- Job: hold a camera's shutter on its lens board and, in the same place, clamp the front of the bellows light-tight.
- Datum: rear face of the lens board, backward positive.
- Shutter neck: M25 × 0.5, passing through a 25.1 mm hole in the board and ending at 3.5 mm. A 23 mm lens flange follows from there.
- Bellows front: leather 0.4 mm thick, to be squeezed to 0.3. Behind it is a steel plate 0.6 mm thick. Both have 27 mm holes.
- Room inside the bellows: 30 mm high.
- The lens may be pushed with 5 N. Twist is taken by a key elsewhere.
- It is fitted and tightened from the film side, and must not reflect light.
- 20,000 a year.

Two things are clamped, one hard and one soft. If a plain nut bore only on the leather, the shutter would sit on a soft joint. So the ring has two steps.

A spigot 26.9 mm across passes through the plate and leather and bears on the board, metal to metal. It stands 0.9 mm ahead of the flange: 0.6 for the plate and 0.3 for the leather, which sets the squeeze whatever the tightening. The flange, 29.5 mm across, presses the plate and just fits inside the bellows.

The thread is 2.4 mm long, nearly five turns. The spigot's bore is opened to 25.1 mm to clear the neck. Overall length is 3.3 mm, so the ring ends short of the lens flange.

Four notches, 1.5 mm wide and 0.8 deep, take a spanner from behind. The ring is turned from C360 brass and painted black.

The model, in OpenSCAD:

```openscad
// Retaining ring. Z = 0 is its rear end, toward the film, and Z points forward; the lens board's rear face lies at Z = 3.3.

$fn = 96;

PLAY = 0.1;
SKIN = 0.6;
BELLOWS_GAP = 0.3;  // its front is squeezed by a quarter
MOUNT_D = 25;
MOUNT_HOLE = 25.1;
COLLAR_D = 27;
RETAINER_D = 29.5;
RETAINER_L = 2.4;
NOTCH_W = 1.5;
NOTCH_DEPTH = 0.8;

module tube(outside, inside, length) {
    linear_extrude(length)
        difference() {
            circle(d = outside);
            circle(d = inside);
        }
}

module notch() {
    cube([2 * RETAINER_D, NOTCH_W, 2 * NOTCH_DEPTH], center = true);
}

module ring() {
    difference() {
        union() {
            tube(RETAINER_D, MOUNT_D, RETAINER_L);
            tube(COLLAR_D - PLAY, MOUNT_HOLE, RETAINER_L + SKIN + BELLOWS_GAP);
        }
        notch();
        rotate(90) notch();
    }
}

ring();
```
